A robotic mower backs onto the nose of its dock to charge. This part, set in the bumper's tail, receives the nose. Heights are above the lawn; lengths run from the rear faces of the two mounting tabs, ahead or behind.

- Dock's nose: 60 mm wide, from 166 to 174 mm high, arriving up to 20 mm off-centre. Sprung contacts, 10 mm wide and 36 mm apart, reach 4 mm below it.
- Mounting tabs: 2.4 mm thick, at 59.5 mm each side of the middle, 165 mm high, screwed from ahead with tapping screws 3.5 x 13.
- The tail's skin leans: in the middle it lies about 42 mm behind at a height of 152 mm, and 32 mm behind at 185 mm.
- Two contact strips, 2.4 x 0.5 mm, 18 mm each side of the middle. Each has its tapping screw, 2.9 x 9.5, at 173 mm, on a seat 12 mm ahead, and enters the mouth at 164 mm. Their free ends need protection from below.
- A magnet, 12 x 6 mm, 29 mm left of the middle and 162 mm high, with its face 12 mm ahead.
- Docking push: 58 N.
- Rain and sun. 40,000 a year.

The nose may come 20 mm to one side, so the mouth is a funnel. At the height of the nose it is about 118 mm wide inside, which allows 29 mm of error, and it narrows to about 67 mm at the back. There the nose has under 4 mm of room each side, and its 10 mm contacts still meet the strips.

The strips would be bent by anything pushed in below them. A tongue, 42 mm wide at its root with a bevelled tip, lies under them with its top at 160 mm. Each strip comes through a slot in the back wall with 0.2 mm of room at its sides.

ASA withstands sun without paint. Back, floor and roof are about 2.5 mm thick; the slanting sides thin from 3.5 mm at the back to 1.8 mm at the parting. The mould opens lengthwise, parted where the funnel is widest. That direction also forms the two mounting bosses, the two contact bosses and the magnet's holder. The rim stands 3 mm proud of the skin.

The part in CadQuery (millimetres):

```python
"""Charging mouth. The funnel that the dock's nose enters, with the tongue that lies under the contact strips. x: to the mower's right, y: ahead, z: up from the lawn; the rear faces of the mounting tabs are at y = -328."""

import math
import cadquery as cq


def both_sides(spots):
    """The spots of the right side and their mirror images."""
    return list(spots) + [(-spot[0], *spot[1:]) for spot in reversed(spots) if spot[0]]


def lean_of(degrees):
    return math.tan(math.radians(degrees))


LEDGE = [(-360, 194), (-180, 182), (0, 175), (180, 154)]  # y, z along the middle of the bumper's top
LEDGE_CROWN, HULL_EDGE_R, HULL_FOOT = 1900, 5, 30
HULL = [
    (0, 175, 4, 11, 20, 1, 129, 0, 1), (58, 168, 4, 11, 20, 1, 129, 0, 1), (98, 158, 4, 10, 20, 1, 128, 0, 1), (121, 149, 4, 8, 24, 1, 116, 0, 2),
    (140, 139, 4, 6, 24, 1, 93, 0, 1), (158, 125, 4, 4, 14, 1, 89, 0, 1), (170, 106, 4, 4, 12, 0.7, 92, 0, 1), (178, 78, 4, 3.5, 10, 0.3, 96, 0, 1.5),
    (182, 40, 4, 2.5, 8, 0, 101, 0, 3), (183, 0, 4, 1.5, 6, 0, 106, 0, 4), (183, -50, 4, 0.8, 4, 0, 112, 0, 5), (181, -97, 5, 0.6, 3, 0, 119, 0, 7.5),
    (175, -140, 8, 0.6, 3, 0, 125, 0, 11), (165, -181, 13, 0.4, 4, 0, 129, 2, 14), (148, -226, 18, 0, 6, 0, 137, 10, 14), (125, -276, 20, 0, 8, 0, 144, 11, 10),
    (96, -319, 19, 0, 10, 0, 151, 10, 8), (77, -339, 19, 0, 10, 0, 154, 8, 6), (54, -350, 18, 0, 10, 0, 153, 7, 5), (0, -357, 17, 0, 10, 0, 152, 7, 5),
]
CHAMFER_HEIGHT, WAIST_Z = 14, 70
MOUTH_RIM, MOUTH_PROUD, MOUTH_PARTING_Y = both_sides([(70, 152, 13), (58, 185, 17)]), 3, -351
MOUTH_THROAT, MOUTH_BACK_Y, MOUTH_WALL = both_sides([(38, 152.6, 6), (36, 180, 8)]), -324, 2.5
TONGUE_Z, TONGUE_HALF, TONGUE_NOSE = (156.4, 160), 21, [(19, -341), (16, -345), (13, -349)]  # x, y of its shoulder, of the bevel's edge and of its tip
CONTACT_X = 18
CONTACT_W = 2.4
CONTACT_T = 0.5
CONTACT_Z = 163.8
CONTACT_SCREW_Z, CONTACT_BOSS = 173, 8
SMALL_PILOT = 2.3
TRIM_PILOT = 2.8
SMALL_BOSS = 6
TRIM_BOSS = 7
MOUTH_SCREW = (59.5, -328, 165)
TAIL_MAGNET = (-29, -316, 162)
BUMP_MAGNET_D = 12
BUMP_MAGNET_H = 6


def along(table, at):
    """The value on a fair curve through the rows of a table."""
    k = min(max(sum(row[0] <= at for row in table) - 1, 0), len(table) - 2)

    def rate(i):
        before, after = table[max(i - 1, 0)], table[min(i + 1, len(table) - 1)]
        return (after[1] - before[1]) / (after[0] - before[0])

    (a, u), (b, v) = table[k], table[k + 1]
    t = (at - a) / (b - a)
    return u + (v - u) * t * t * (3 - 2 * t) + (b - a) * t * (1 - t) * ((1 - t) * rate(k) - t * rate(k + 1))


def ledge_z(x, y):
    return along(LEDGE, y) - x * x / (2 * LEDGE_CROWN)


def slope(height, p, way):
    return height(p.x + way.x / 2, p.y + way.y / 2) - height(p.x - way.x / 2, p.y - way.y / 2)


def under(height, p, depth):
    """The point so deep under a surface, square to it."""
    steepness = math.hypot(1, slope(height, p, cq.Vector(1, 0, 0)), slope(height, p, cq.Vector(0, 1, 0)))
    return cq.Vector(p.x, p.y, height(p.x, p.y) - depth * steepness)


def spacing(plan):
    run = [0.0]
    for a, b in zip(plan, plan[1:]):
        run.append(run[-1] + math.dist(a[:2], b[:2]))
    return run


def rail(points, run):
    """A fair curve round the right half, which leaves and meets the middle plane square."""
    ways = [cq.Vector(points[1].x / run[1], 0, 0), cq.Vector(-points[-2].x / (run[-1] - run[-2]), 0, 0)]
    return cq.Edge.makeSpline(list(points), tangents=ways, parameters=run, scale=False)


def stations(plan):
    """Each point of a half outline, with the way outward there."""
    points, run = [cq.Vector(row[0], row[1], 0) for row in plan], spacing(plan)
    curve = rail(points, run)
    return [(p, curve.tangentAt(at, mode="parameter").cross(cq.Vector(0, 0, -1))) for p, at in zip(points, run)]


def rounded_edge(height, p, out, lean, radius, inset):
    """Five points over the round between a top surface and a wall that leans out downward."""
    top, wall = math.atan(-slope(height, p - out * (radius / 2), out)), math.radians(90 - lean)
    normal = lambda a: out * math.sin(a) + cq.Vector(0, 0, math.cos(a))
    centre = under(height, p, 0) - normal((top + wall) / 2) * (radius / math.cos((wall - top) / 2))
    return [centre + normal(top + (wall - top) * k / 4) * (radius - inset) for k in range(5)]


def skinned(profiles, run):
    """The symmetric solid whose faces are lofted through the profiles; a profile is a list of strips, a strip a list of points. The first and last rails are level."""
    faces = []
    for strips in zip(*profiles):
        rails = [cq.Wire.assembleEdges([rail(ring, run)]) for ring in zip(*strips)]
        faces.append(cq.Solid.makeLoft(rails).Faces()[0])
    faces += [face.mirror("YZ") for face in faces]
    for ring in ([profile[0][0] for profile in profiles], [profile[-1][-1] for profile in profiles]):
        half = rail(ring, run)
        faces.append(cq.Face.makeFromWires(cq.Wire.assembleEdges([half, half.mirror("YZ")])))
    return cq.Solid.makeSolid(cq.Shell.makeShell(faces))


def toward(p, middle, share):
    return p + (cq.Vector(0, middle, p.z) - p) * share


def level(p, z):
    return cq.Vector(p.x, p.y, z)


def hull_profile(p, out, row, inset):
    lean, bead, bead_height, roundness, crest, chamfer, tuck = row[2:]
    swelling = lambda u: u * u * (1 + 2 * roundness * (1 - u))
    wall = lambda z: (ledge_z(p.x, p.y) - z) * lean_of(lean)
    upper = lambda z: wall(z) + bead * swelling(max(crest + bead_height - z, 0) / bead_height)
    lower = lambda z: upper(crest) - chamfer - tuck * (crest - z) / (crest - WAIST_Z)
    on = lambda reach, z, square_to: level(p + out * (reach(z) - inset * math.hypot(1, square_to(z + 0.5) - square_to(z - 0.5))), z)
    edge = rounded_edge(ledge_z, p, out, lean, HULL_EDGE_R, inset)
    top = [under(ledge_z, toward(edge[0], -90, share), inset) for share in (0.45, 0.3, 0.15)] + [edge[0]]
    swell = [on(upper, crest + bead_height * k / 4, upper if roundness == 1 else wall) for k in (4, 3, 2, 1, 0)]
    knee, foot = on(lower, crest - CHAMFER_HEIGHT, lower), on(lower, HULL_FOOT - inset, lower)
    return [[level(toward(p, -90, 0.7), 180 - inset), top[0]], top, edge, [edge[-1], swell[0]], swell, [swell[-1], knee], [knee, foot]]


def hull(inset=0):
    """The bumper's outer form, which trims the mouth's rim."""
    return skinned([hull_profile(p, out, row, inset) for (p, out), row in zip(stations(HULL), HULL)], spacing(HULL))


def outline(corners, y, grow=0):
    """A wire at y round the corners (x, z, radius), grown all round."""
    points = [cq.Vector(x, z, 0) for x, z, _ in corners]
    ends = []  # start, middle and end of the round at each corner
    for k, (p, corner) in enumerate(zip(points, corners)):
        a, b = (p - points[k - 1]).normalized(), (points[(k + 1) % len(points)] - p).normalized()
        bend = math.acos(a.dot(b))
        p = p + (a + b).cross(cq.Vector(0, 0, 1)) * (grow / (1 + a.dot(b)))
        radius = corner[2] + grow
        leg = radius * math.tan(bend / 2)
        middle = p + (b - a).normalized() * (radius * (1 / math.cos(bend / 2) - 1))
        ends.append([(v.x, v.y) for v in (p - a * leg, middle, p + b * leg)])
    wire = cq.Workplane("XZ", origin=(0, y, 0)).moveTo(*ends[0][0])
    for (_, middle, end), (start, _, _) in zip(ends, ends[1:] + ends[:1]):
        wire = wire.threePointArc(middle, end).lineTo(*start)
    return wire.close().val()


def pins(spots, tip, root, d):
    """Bosses, or the room of core pins, at spots (x, z): d across at the tip, and wider toward the root."""
    length = abs(root - tip)
    way = cq.Vector(0, math.copysign(1, root - tip), 0)
    return cq.Compound.makeCompound(
        [cq.Solid.makeCone(d / 2, d / 2 + length * lean_of(0.5), length, cq.Vector(x, tip, z), way) for x, z in spots]
    )


def pilots(spots, tip, mouth, d):
    """The cored holes for tapping screws, d across at half their depth."""
    return pins(spots, tip, mouth, d - abs(mouth - tip) * lean_of(0.5))


def funnel(inset, back):
    ends = [(MOUTH_RIM, -385), (MOUTH_RIM, MOUTH_PARTING_Y), (MOUTH_THROAT, MOUTH_BACK_Y - back)]
    return cq.Solid.makeLoft([outline(shape, y, -inset + (y < -380) * (0.4 if inset else -0.4)) for shape, y in ends], True)


def tongue():
    """It tapers to a bevelled nose."""
    (low, top), (shoulder, edge, tip), root = TONGUE_Z, TONGUE_NOSE, MOUTH_BACK_Y - 1
    rings = [(TONGUE_HALF, root, low, top + 0.2), (*shoulder, low + 0.2, top), (*edge, low + 0.3, top - 0.1), (*tip, low + 0.4, low + 1.6)]
    return cq.Solid.makeLoft([outline([(-x, z0, 0.5), (x, z0, 0.5), (x, z1, 0.5), (-x, z1, 0.5)], y) for x, y, z0, z1 in rings], True)


x, y, z = MOUTH_SCREW
screws = both_sides([(x, z)])
contacts = both_sides([(CONTACT_X, CONTACT_SCREW_Z)])
mouth = (
    cq.Workplane(obj=funnel(0, 0))
    .union(pins(screws, y, y - 26, TRIM_BOSS))
    .intersect(hull(-MOUTH_PROUD))
    .cut(funnel(MOUTH_WALL, MOUTH_WALL))
    .union(tongue())
    .union(pins(contacts, MOUTH_BACK_Y + CONTACT_BOSS, MOUTH_BACK_Y - 1, SMALL_BOSS))
    .cut(pilots(contacts, MOUTH_BACK_Y - 1, MOUTH_BACK_Y + CONTACT_BOSS + 1, SMALL_PILOT))
    .cut(pilots(screws, y - 16.5, y + 1, TRIM_PILOT))
)

magnet_x, magnet_y, magnet_z = TAIL_MAGNET  # its holder
magnet = [(magnet_x, magnet_z)]
mouth = mouth.union(pins(magnet, magnet_y, MOUTH_BACK_Y - 1, BUMP_MAGNET_D + 3.6))
for depth, d in ((BUMP_MAGNET_H, BUMP_MAGNET_D + 0.05), (magnet_y - MOUTH_BACK_Y, BUMP_MAGNET_D - 1.4)):
    mouth = mouth.cut(pins(magnet, magnet_y - depth, magnet_y + 1, d))

slot_low, slot_top = TONGUE_Z[1] + 0.25, CONTACT_Z + CONTACT_T + 0.2
slots = (
    cq.Workplane("XZ", origin=(0, MOUTH_BACK_Y + 1, 0))
    .pushPoints(both_sides([(CONTACT_X, (slot_low + slot_top) / 2)]))
    .rect(CONTACT_W + 0.4, slot_top - slot_low)
    .extrude(5)
)
mouth = mouth.cut(slots)

result = mouth
```
